Under a drone's body hang four round posts, 6 mm across, tapped M3 at their lower ends. They stand at x ±33 and y ±56 mm from the centre. Design the tray that closes them off below. The battery lies on it lengthwise, 54 mm wide, 165 mm long and 1.1 kg, held by two straps 16 mm wide. Customers bolt their own equipment underneath, up to 1 kg, and must be able to do so with the battery in place.

Pack and payload weigh 21 N together. A hard landing turns that into about 320 N, with a sideways jerk if the ground grips. The pack's wrapping is thin, so think about what happens if it chafes through. Keep it light. 100 a year.

A worn pack on a metal tray could short, and phenolic sheet is too weak for the landing. G10 glass-epoxy insulates, is far stronger, and at 3 mm weighs about 57 g where aluminium would weigh 83 g. It is routed from sheet with the warp along the pack, since the tray spans 112 mm between posts that way.

It measures 76 x 140 mm, which leaves 3.4 mm between the post holes and the side edges. Four more 3.2 mm holes at x ±33, y ±20 take the payload. They are in line with the posts and outside the pack's 27 mm half-width, so bolts go in beside it.

Four slots of 21 x 4 mm, at y ±40, pass the straps. Their inner edges are flush with the pack's sides, so the straps pull straight down. The stress round the post holes in a sideways landing is the tight point and needs a drop test.

CAD program (FreeCAD, mm):

```python
"""Battery tray."""

import FreeCAD as App
import Part
from FreeCAD import Vector

M3_CLEAR = 3.2
POST_X = 33
POST_Y = 56
TRAY_W = 76
TRAY_L = 140
TRAY_T = 3
PAYLOAD_Y = 20  # four M3 bolts in line with the posts and beside the pack carry a payload
BATTERY_W = 54
STRAP_Y = 40
STRAP_W = 16
SIDES = (1, -1)


def corners(x, y):
    return [(i * x, j * y) for i in SIDES for j in SIDES]


POST_HOLES = corners(POST_X, POST_Y)
PAYLOAD_HOLES = corners(POST_X, PAYLOAD_Y)


def holes(points, d):
    return [Part.makeCylinder(d / 2, TRAY_T, Vector(x, y, 0)) for x, y in points]


def slot(x, y, length, width):
    r = width / 2
    h = length / 2 - r
    a = Vector(x + r, y - h, 0)
    b = Vector(x + r, y + h, 0)
    c = Vector(x - r, y + h, 0)
    d = Vector(x - r, y - h, 0)
    wire = Part.Wire([
        Part.LineSegment(a, b).toShape(),
        Part.Arc(b, Vector(x, y + h + r, 0), c).toShape(),
        Part.LineSegment(c, d).toShape(),
        Part.Arc(d, Vector(x, y - h - r, 0), a).toShape(),
    ])
    return Part.Face(wire).extrude(Vector(0, 0, TRAY_T))


tray = Part.makeBox(TRAY_W, TRAY_L, TRAY_T, Vector(-TRAY_W / 2, -TRAY_L / 2, 0))
tray = tray.makeFillet(8, [e for e in tray.Edges if e.BoundBox.ZLength > TRAY_T / 2])
tray = tray.cut(holes(POST_HOLES + PAYLOAD_HOLES, M3_CLEAR))
tray = tray.cut([slot(x, y, STRAP_W + 5, 4) for x, y in corners(BATTERY_W / 2 + 2, STRAP_Y)])  # for the straps

result = tray
Part.show(result)
```
